A gauge's electronics unit plugs onto eight sensor pins at up to 180 V. This insulator lines up pins, contacts and circuit board. Heights are from the chassis it sits on.
- Sleeve: a 30.5 mm collar, 1 mm high, centres it. Two M2.5 screws pass from the board into the sleeve at 0 and 180 degrees on a 37 mm circle.
- Chassis: gives a seat 43 mm across; screws with 6 mm washers stand on it at 30, 150, 210 and 330 degrees, same circle.
- Pins: 1 mm, from below, on a 16 mm circle from 22.5 degrees in steps of 45, up to 0.2 mm off.
- Contacts: 2 mm outside, from 2.7 mm up into the board at 7 mm; held upright during soldering.
- Temperature sensor: face at 2.3 mm, on a 6 x 2 mm soft pad that must stay in when unplugged. The sensor tube's 4 mm stud presses the pad from below, up to 0.8 mm; the tube's end plate is at -1 mm.
- 2,000 a year.

Contacts that lean while being soldered would miss their pins, so each stands in its own tower with a 2.05 mm bore. The towers end at 7 mm, where the board rests on them. Under each tower a funnel opens to 2.4 mm and leads the pin into a 1.6 mm mouth. That leaves 0.3 mm round a centred pin, more than the 0.2 it can be off.

The pad lies in a 6.4 mm cup. The cup's lip has a 4.6 mm hole: the 4 mm stud passes, the 6 mm pad cannot fall out. With the stud at 0.8 mm and the sensor at 2.3, the pad is squeezed from 2 to 1.5 mm. The cup hangs 0.5 mm below the seat and clears the end plate by as much.

A 30.6 mm recess fits the sleeve's collar, and four notches 6.8 mm wide clear the chassis screws. Two posts take the clamping screws' load.

Glass-filled PPS insulates and stands the soldering heat. Moulding forms towers, cup and funnels in one piece; towers and posts have 1 degree of draft.

CAD program (build123d, mm):

```python
"""Socket body. Its recess fits the sleeve's collar, and its towers hold the contacts in line while they are soldered."""

from math import cos, radians, sin, tan
from build123d import *

UNIT_Z = 41
CHAMBER_H = 26
RIM_Z = UNIT_Z + CHAMBER_H
HEADER_H = 3.5
HEADER_T = 2.5
STUD_H = 1.8
PINS = 8
PIN_R = 8
PIN_START = 180 / PINS
HEADER_Z = RIM_Z - HEADER_H
DRAFT = 1
INNER_R = 0.5
SLEEVE_D = 43
SLEEVE_SCREW_R = 18.5
SLEEVE_CLEAR = 2.7
SLEEVE_SCREW_ANGLE = 30
COLLAR_D = 30.5
COLLAR_PLAY = 0.1
WASHER_D = 6
SOCKET_H = 7
SOCKET_FLOOR = 2.5
TOWER_D = 4.6
TOWER_BORE = 2.05
SOCKET_RECESS, MOUTH_D = 1.3, 1.6
CUP_D, CUP_BORE, CUP_HOLE, CUP_LIP = 8.5, 6.4, 4.6, 0.8  # keeps the sensor pad captive
PAD_T = 2
SENSOR_PAD_GAP = 1.5
COMPENSATOR_Z = HEADER_Z + HEADER_T + STUD_H + SENSOR_PAD_GAP
CUP_FLOOR = COMPENSATOR_Z - PAD_T - RIM_Z
UP, DOWN = (Align.CENTER, Align.CENTER, Align.MIN), (Align.CENTER, Align.CENTER, Align.MAX)
SIDES = (-1, 1)


def on_circle(radius, count, start=0):
    return [(radius * cos(a), radius * sin(a)) for a in (radians(start + 360 * k / count) for k in range(count))]


PIN_PLACES = on_circle(PIN_R, PINS, PIN_START)
SOCKET_SCREWS = on_circle(SLEEVE_SCREW_R, 2)

rise = SOCKET_H - SOCKET_FLOOR
lean = rise * tan(radians(DRAFT))
with BuildPart() as socket:
    with BuildSketch():
        Circle(SLEEVE_D / 2)
        for s in SIDES:  # room for the chassis screws
            with PolarLocations(SLEEVE_SCREW_R + WASHER_D / 2, 2, s * SLEEVE_SCREW_ANGLE):
                SlotCenterToCenter(WASHER_D, WASHER_D + 0.8, mode=Mode.SUBTRACT)
    extrude(amount=SOCKET_FLOOR)
    Cylinder((COLLAR_D + COLLAR_PLAY) / 2, SOCKET_RECESS, align=UP, mode=Mode.SUBTRACT)
    with Locations((0, 0, SOCKET_FLOOR)):
        Cylinder(CUP_D / 2, SOCKET_FLOOR - CUP_FLOOR + CUP_LIP, align=DOWN)
        CounterBoreHole(CUP_HOLE / 2, CUP_BORE / 2, SOCKET_FLOOR - CUP_FLOOR)
    with Locations((0, 0, SOCKET_FLOOR)):
        with Locations(*PIN_PLACES):  # a tower round each contact
            Cone(TOWER_D / 2 + lean, TOWER_D / 2, rise, align=UP)
            Cylinder(TOWER_BORE / 2, rise, align=UP, mode=Mode.SUBTRACT)
        with Locations(*SOCKET_SCREWS):
            Cone(SLEEVE_CLEAR + lean, SLEEVE_CLEAR, rise, align=UP)
    roots = socket.edges().filter_by(GeomType.CIRCLE).filter_by(lambda e: abs(e.radius - TOWER_D / 2 - lean) < 0.01)
    fillet(roots, INNER_R)
    with Locations(*SOCKET_SCREWS):
        Cone(SLEEVE_CLEAR / 2, SLEEVE_CLEAR / 2 + lean, SOCKET_H, align=UP, mode=Mode.SUBTRACT)
    with Locations(Location((0, 0, SOCKET_RECESS), (180, 0, 0))), Locations(*PIN_PLACES):  # funnels lead the pins in
        CounterSinkHole(MOUTH_D / 2, MOUTH_D / 2 + 0.4, SOCKET_FLOOR, 90)

result = socket.part
```
